We need the underside of a wheeled kiosk's base. Datum: middle of its lower face, x across, y to the rear.

- Castors bolt on below at x ±194, y ±215: plates 38 x 52 mm, M5 holes 24 x 40 apart, wheels trailing 18 mm, up to 170 N each.
- The outer skin ends at x ±240, 26 mm up. The end walls cross the lower face at y ±249.5 and lean inward 35° from upright.
- A bridge stands on top at x ±116 to ±138, y -125 to 1.
- Two 2 kg ballast bars lie on top, tapped M6 at x ±38 and ±138, y 201.
- From below, a driver must reach bolts with 10 mm heads at x ±104, y -105 and -19, and a pack of 170 x 125 x 42 mm, with flanges 202 mm across and sockets 10 mm proud in front, goes in at y 82. A removable cover closes that access.

Mopped floors; 1,000 a year.

The floor takes wheel loads and still has to open wide. I use 2 mm DC01 steel, laser-cut and folded, coated after welding. A trailing wheel puts 170 N x 18 mm = 3.1 N m into its plate. The wheel swivels, so the plate's shorter side counts: if one 38 mm side took it all, the sheet would see 121 MPa, still under the 140 MPa that DC01 can be counted on for.

One opening, 224 x 280 mm, serves both bolts and pack. Its sides at x ±112 clear the 10 mm bolt heads by 3 mm and stop short of the bridge. Six holes round it take press-in M4 nuts for the cover.

Both long sides fold up at about 45° to meet the outer skin corner to corner, where the seam is laid. The folds also stiffen the strips that carry the castors. Sixteen 6.4 mm holes take press-in M5 nuts, so the castors bolt on from below. The ballast bolts have 6.6 mm clearance holes. The edges of outline and opening are broken by 0.3 mm, except along the seam with the skin.

The part in build123d (millimetres):

```python
"""Base floor."""

from math import cos, radians
from build123d import *

THIN = 1.2
THICK = 2
SEAM = 0.1  # an edge this close to a weld's point counts as welded
EDGE_BREAK = 0.3  # brushed onto both sides of the cut edges that a hand can meet
CLEAR = {2.2: 2.5, 2.5: 2.8, 2.9: 3.2, 3: 3.4, 4: 4.5, 5: 5.5, 6: 6.6}
CLINCH_HOLE = {3: 4.2, 4: 5.4, 5: 6.4, 6: 8.7}


def grid(xs, ys):
    return [(x, y) for x in xs for y in ys]


def pair(half, middle=0):
    return middle - half, middle + half


BASE_W, BASE_L, BASE_H = 482, 502, 117
BASE_SLANT = 35
HOOD_TOP_W = 390
HOOD_EDGE_Z = 27
FLOOR_W = 432
HATCH_W, HATCH_L, HATCH_Y = 224, 280, 10  # service opening underneath
HATCH_SCREWS = grid(pair(120), (20, 130)) + grid(pair(90), (-138,))
BALLAST = (175, 50, 30)
BALLAST_PITCH = 100
BALLAST_AT = grid(pair(BALLAST[0] / 2 + 0.5), (201,))
BALLAST_HOLES = grid(pair(BALLAST_PITCH / 2), (0,))
BALLAST_BOLTS = [(x + u, y) for x, y in BALLAST_AT for u, _ in BALLAST_HOLES]
CASTERS = grid(pair(194), pair(215))
CASTER_HOLES = grid(pair(12), pair(20))
CASTER_SCREWS = [(x + u, y + v) for x, y in CASTERS for u, v in CASTER_HOLES]
END_Y = BASE_L / 2 - THIN / cos(radians(BASE_SLANT))
END = Pos(0, -END_Y, 0) * Rot(90 - BASE_SLANT, 0, 0)


def far_face(line, t):
    """The corners of a sheet's other face, t to the left of line."""
    ways = [(Vector(b) - Vector(a)).normalized() for a, b in zip(line, line[1:])]
    lefts = [Vector(-w.Y, w.X) for w in ways]
    mitres = [(a + b) / (1 + a.dot(b)) for a, b in zip(lefts[:1] + lefts, lefts + lefts[-1:])]
    return [tuple(Vector(p) + m * t)[:2] for p, m in zip(line, mitres)]


def rounded(width, height, r, at=(0, 0)):
    with BuildSketch() as outline:
        with Locations(at):
            RectangleRounded(width, height, r)
    return outline.sketch


def holes(plane, d, points, depth=4):
    """Round holes that reach depth to both sides of the plane."""
    with BuildSketch(plane) as circles:
        with Locations(*points):
            Circle(d / 2)
    extrude(circles.sketch, amount=depth, both=True, mode=Mode.SUBTRACT)


def window(plane, outline, depth=4):
    extrude(plane * outline, amount=depth, both=True, mode=Mode.SUBTRACT)


def sharp_edges(part):
    """The edges at which two faces meet at an angle, each with the normals of both."""
    sides = {}
    for face in part.faces():
        for edge in face.edges():
            sides.setdefault(edge, []).append(face.normal_at(edge @ 0.5))
    return {edge: normals for edge, normals in sides.items() if len(normals) == 2 and normals[0].get_angle(normals[1]) > 30}


def break_edges(sheet, t, size, welds=()):
    """Breaks the cut edges along both faces of a sheet that is t thick; size 0 leaves it as cut. welds: points of the edges that a seam takes in."""
    if size:
        chamfer([edge for edge in sharp_edges(sheet) if abs(edge.length - t) > 0.01 and all(edge.distance_to(point) > SEAM for point in welds)], size)


HOOD_LINE = [(BASE_W / 2, HOOD_EDGE_Z), (HOOD_TOP_W / 2, BASE_H), (-HOOD_TOP_W / 2, BASE_H), (-BASE_W / 2, HOOD_EDGE_Z)]
HOOD_LIP = far_face(HOOD_LINE, THIN)[0]
FLOOR_LINE = [HOOD_LIP, (FLOOR_W / 2, THICK), (-FLOOR_W / 2, THICK), (-HOOD_LIP[0], HOOD_LIP[1])]
LIP_WELDS = [(x, 0, HOOD_LIP[1]) for x in pair(HOOD_LIP[0])]  # hood and floor meet corner to corner, and the seam fills the outside


def base_skin(line, r):
    """A face of a sheet that runs the length of the base, trimmed to the two slanted ends."""
    with BuildPart() as body:
        with BuildSketch(Plane.XZ) as section:
            Polygon(*line, align=None)
            fillet([section.vertices().sort_by_distance((*corner, 0))[0] for corner in line[1:3]], r)
        extrude(amount=BASE_L, both=True)
        for turn in (0, 180):
            split(bisect_by=Plane(Rot(0, 0, turn) * END), keep=Keep.BOTTOM)
    chord = body.faces().sort_by_distance((0, 0, line[0][1]))[0]
    return Shell([face for face in body.faces() if abs(face.normal_at().Y) < 0.01 and face != chord])


edge = EDGE_BREAK

with BuildPart() as floor:
    add(Solid.thicken(base_skin(FLOOR_LINE, THICK), THICK))
    window(Plane.XY, rounded(HATCH_W, HATCH_L, 10, (0, HATCH_Y)))
    break_edges(floor.part, THICK, edge, LIP_WELDS)
    holes(Plane.XY, CLINCH_HOLE[4], HATCH_SCREWS)
    holes(Plane.XY, CLINCH_HOLE[5], CASTER_SCREWS)
    holes(Plane.XY, CLEAR[6], BALLAST_BOLTS)

result = floor.part
```
